- Holds a loaded toy dart against its spring and lets it go when a child presses.
- Datum: the barrel's axis; f toward the finger. Millimetres.
- Barrel 9.0 to 9.2 across, with a slot 2.4 wide on the side away from the finger.
- Dart shaft 3.5 across with a collar of 5. The collar passes the latch on loading, then pushes back on it with 4.1 N.
- The arm guides the latch in a slot 13.8 wide and 3.25 along the barrel.
- The finger side is a cover with its face at f 12.5 and an opening of 4.8 by 3.4.
- Return spring 4 outside, 3.4 inside; seat at f -13.1, 6.5 long at rest.
- Finger force to fire below 4 N.
- One per toy, 100,000 a year.

The finger is on one side of the barrel and the free slot on the other, so the latch is a frame round the barrel: press the tab and the tooth on the far side moves away from the dart.

The frame is 3 mm thick with 2 mm bars and slides 2.5 mm, stopped at both ends by the barrel itself. The tooth, 2.2 wide, rests at most 1.85 from the axis. It touches or just clears the shaft and overlaps the collar by at least 0.65, so the shot goes early in the press. A ramp on the muzzle side lets the collar push past on loading; the other side is square. At 4.1 N the tooth's root sees about 3 MPa.

The tab is 4.4 wide and ends at f 17.8, so it still stands 2.8 out of the cover when fully pressed. A small spigot centres the spring.

Acetal, injection moulded, slides on ABS without grease, which keeps the tooth's friction and so the finger force low.

The model, in CadQuery:

```python
"""Latch. A frame round the barrel. Its tooth stands before the dart's collar until the tab is pressed.

The barrel's axis runs along z at x = 0, y = -4. The finger is toward -y, so f = -4 - y; the muzzle is toward -z.
"""

import cadquery as cq

BORE_Y = -4
DART_D = 3.5
LATCH_T = 3
LATCH_TRAVEL = 2.5
LATCH_BAR = 2
TAB_W = 4.4
TAB_TOP = -21.8
BARREL_R = 4.6
TOOTH_W = 2.2
LATCH_SPRING_Y = BORE_Y + BARREL_R + LATCH_BAR


def mirrored(half):
    """A whole outline from its right half."""
    return [*half, *[(-u, z) for u, z in reversed(half) if u]]


inner, outer = BARREL_R + 0.15, BARREL_R + 0.15 + LATCH_BAR
top, floor, tooth = BORE_Y - BARREL_R - LATCH_TRAVEL, BORE_Y + BARREL_R, BORE_Y + DART_D / 2 + 0.1

frame = (
    cq.Workplane("XY")
    .polyline(mirrored([
        (1.3, LATCH_SPRING_Y + 2),
        (1.3, LATCH_SPRING_Y),
        (outer, LATCH_SPRING_Y),
        (outer, top - LATCH_BAR),
        (TAB_W / 2, top - LATCH_BAR),
        (TAB_W / 2, TAB_TOP + 0.6),
        (TAB_W / 2 - 0.6, TAB_TOP),
    ]))
    .close()
    .moveTo(0, (top + floor) / 2)
    .rect(2 * inner, floor - top)
    .extrude(LATCH_T)
)
catch = (
    cq.Workplane("YZ")
    .polyline([(floor, 0), (floor, LATCH_T), (tooth, LATCH_T), (tooth, LATCH_T - 0.8), (tooth + 1.2, 0)])  # the collar rides over the ramp
    .close()
    .extrude(TOOTH_W / 2, both=True)
)
spigot_cuts = (
    cq.Workplane("XY")
    .pushPoints([(0, LATCH_SPRING_Y, z) for z in (0, LATCH_T)])
    .box(4, 3, 1.2, centered=(True, False, True))  # the spigot fits the spring
)
pocket = cq.Workplane("XY").box(1.8, 2.2, 2).translate((0, TAB_TOP + 2.3, 0))  # pocket in the tab

result = frame.union(catch).cut(spigot_cuts).cut(pocket)
```
